- Upper back cover of a humanoid's torso, with the emergency stop button in it.
- Datum: waist centre; x sideways, y backward, z up.
- Neighbouring covers end at y = 46 at the sides and z = 229 below. The skin must run on flush: 134 mm half width up to z = 380, rearmost at y = 135, closing over the top at z = 428.
- Frame: M3 threads facing backward at x ±118, y 48, z 238 and 370.
- A battery, 164 mm wide with its top at z = 298, slides out backward.
- Stop button: 16 mm panel hole, 30 mm mushroom head standing 27 mm high, 28 mm of body behind the panel. It must take a flat hand from behind but not catch from the side.
- Needed: 50 a year, with no tooling.

This is a large curved shell at 50 a year, so it is sintered in PA12 and painted. It needs no draft and can close over the top of the shoulders in one piece.

The wall is 2.5 mm. At each neighbouring edge the shell stops 0.2 mm short, its half of the seam. Four 10 mm bosses grow from the skin down to the frame, so the screws clamp on a 2.5 mm floor instead of pulling the skin inward.

A notch 166 mm wide, up to z = 299, leaves 1 mm round the battery, which comes out with the shell in place.

The button sits in a round well, 50 mm across, with a 2 mm floor. The back slopes here. In a well facing straight backward, the rim would run from about y = 127 below to y = 104 above, and the head, with its face at y = 123, would stand 19 mm clear of the upper rim and could catch there. So the well and the button are tilted 24 degrees upward, square to the skin, with the floor 22 mm under it. The head then stands only 5 to 6 mm proud all round: a palm can press it, and the well guards the rest of its side. The button's body now ends at y = 72, z = 348, and the harness's designer is asked to bring its lead there. Ten millimetres round the head leave room to unlatch it.

CAD program (CadQuery, mm):

```python
"""Back shell."""

import math
import cadquery as cq

SHOULDER_X = 123
CLEARANCE = {2: 2.4, 3: 3.4, 4: 4.5, 5: 5.5, 6: 6.6, 8: 8.4}
COUNTERBORE = {3: 6.4, 4: 7.6, 5: 9.5, 6: 11, 8: 15}
WALL = 2
SEAM = 0.2
BOSS_D = 10
BOSS_FLOOR = 2.5
FAR = 500
NOSE = 1
RING = 8
RING_BACK = NOSE + RING
SHELF_Z = 180
SIDE_HALF = 48
TORSO_HALF = SHOULDER_X - RING_BACK
BULKHEAD_SCREWS = (238, 370)
BATTERY = (164, 160, 118)
LATCH_DROP = 12
STOP_AT, STOP_HOLE, STOP_LEAN = (0, 97.5, 359), 16.2, 24  # middle of the well's floor, button hole, upward tilt
TORSO_SKIN = [(33, 48, -78, 80, -46, 44, 48, 76), (48, 54, -92, 91, -56, 50, 54, 84), (105, 60, -113, 103, -70, 56, 68, 108), (165, 66, -127, 129, -78, 64, 94, 130),
              (225, 70, -133, 133, -77, 66, 100, 135), (262, 70, -135, 134, -75, 66, 100, 135), (320, 70, -127, 134, -71, 66, 98, 132), (380, 68, -114, 134, -66, 60, 85, 112),
              (408, 64, -98, 133, -58, 54, 70, 92), (422, 58, -78, 128, -46, 44, 60, 72), (428, 50, -58, 116, -34, 34, 50, 56)]
TORSO_WALL = 2.5
TORSO_CORNER = 22
PANEL_HALF = 46
BACK_LOW = 229


def rods(plane, spots, d, start, end):
    """Cylinders between two heights above a plane."""
    return cq.Workplane(plane).workplane(offset=start).pushPoints(spots).circle(d / 2).extrude(end - start)


def eased(rows):
    """Rows at even steps, on curves that pass through the given ones and never overshoot them."""
    steps = [math.hypot(b[0] - a[0], max(abs(v - u) for u, v in zip(a[1:], b[1:]))) for a, b in zip(rows, rows[1:])]
    rates = [[(v - u) / h for u, v in zip(a, b)] for a, b, h in zip(rows, rows[1:], steps)]
    slopes = [rates[0], *([2 * p * q / (p + q) if p * q > 0 else 0 for p, q in zip(a, b)] for a, b in zip(rates, rates[1:])), rates[-1]]
    run, count, out = [0], min(max(round(sum(steps) / 12), 14), 30), []
    for step in steps:
        run.append(run[-1] + step)
    for s in (run[-1] * i / (count - 1) for i in range(count)):
        k = min(sum(r <= s for r in run), len(steps)) - 1
        t, h = (s - run[k]) / steps[k], steps[k]
        out.append([(1 + 2 * t) * (1 - t) ** 2 * a + t * (1 - t) ** 2 * h * p + t * t * (3 - 2 * t) * b + t * t * (t - 1) * h * q
                    for a, b, p, q in zip(rows[k], rows[k + 1], slopes[k], slopes[k + 1])])
    return out


def inset(rows, wall, signs):
    """The rows of the room behind a wall."""
    out = []
    for k, row in enumerate(rows):
        a, b = rows[max(k - 1, 0)], rows[min(k + 1, len(rows) - 1)]
        out.append((row[0], *(row[i] + s * wall * math.hypot(1, (b[i] - a[i]) / (b[0] - a[0])) for i, s in enumerate(signs, 1))))
    return out


SIDE_X = TORSO_HALF + RING / 2
BACK_SPOTS = [(z, s * SIDE_X) for s in (-1, 1) for z in BULKHEAD_SCREWS]
BACK_PLANE = cq.Plane.named("ZX", (0, SIDE_HALF, 0))
STOP_WAY = (0, math.cos(math.radians(STOP_LEAN)), math.sin(math.radians(STOP_LEAN)))  # square to the skin, so that the well guards the button all round
STOP_PLANE = cq.Plane(STOP_AT, (1, 0, 0), STOP_WAY)


def torso_skin(wall=0):
    rows = inset(TORSO_SKIN, wall, (-0.4, 1, -1, 0.4, -0.4, -0.4, -1))
    rows = [(rows[0][0] + wall, *rows[0][1:]), *rows[1:-1], (rows[-1][0] - wall, *rows[-1][1:])]
    sections = []
    for z, front_w, front, half, start, end, back_w, back in eased(rows):
        right = [(front_w, front), (half, start), (half, end), (back_w, back)]
        corners = [cq.Vector(x, y, z) for x, y in right + [(-x, y) for x, y in right[::-1]]]
        face = cq.Face.makeFromWires(cq.Wire.makePolygon(corners, close=True))
        sections.append(face.fillet2D(TORSO_CORNER - wall, face.Vertices()).outerWire())
    return cq.Workplane(obj=cq.Solid.makeLoft(sections))


back_half = cq.Workplane(origin=(0, PANEL_HALF + SEAM, BACK_LOW + SEAM)).box(2 * FAR, FAR, FAR, centered=(True, False, False))

# the room leaves counterbored M3 bosses that stand on the frame, and the wall of the button's well
room = (
    torso_skin(TORSO_WALL)
    .cut(rods(STOP_PLANE, [(0, 0)], 54, -WALL, 60))
    .cut(rods(BACK_PLANE, BACK_SPOTS, BOSS_D, 0, 100))
)

battery_opening = (
    cq.Workplane(origin=(0, 0, SHELF_Z + (BATTERY[2] - LATCH_DROP) / 2))
    .box(BATTERY[0] + 2, FAR, BATTERY[2] + LATCH_DROP + 2, centered=(True, False, True))
    .edges("|Y")
    .fillet(6)
)

shell = (
    torso_skin()
    .intersect(back_half)
    .cut(room)
    # screw holes from the mating face outward; the heads bear on the boss floors
    .cut(rods(BACK_PLANE, BACK_SPOTS, CLEARANCE[3], 0, BOSS_FLOOR))
    .cut(rods(BACK_PLANE, BACK_SPOTS, COUNTERBORE[3], BOSS_FLOOR, 100))
    .cut(battery_opening)
    .cut(rods(STOP_PLANE, [(0, 0)], 50, 0, 60))
    .cut(rods(STOP_PLANE, [(0, 0)], STOP_HOLE, -WALL, 0))
)

result = shell
```
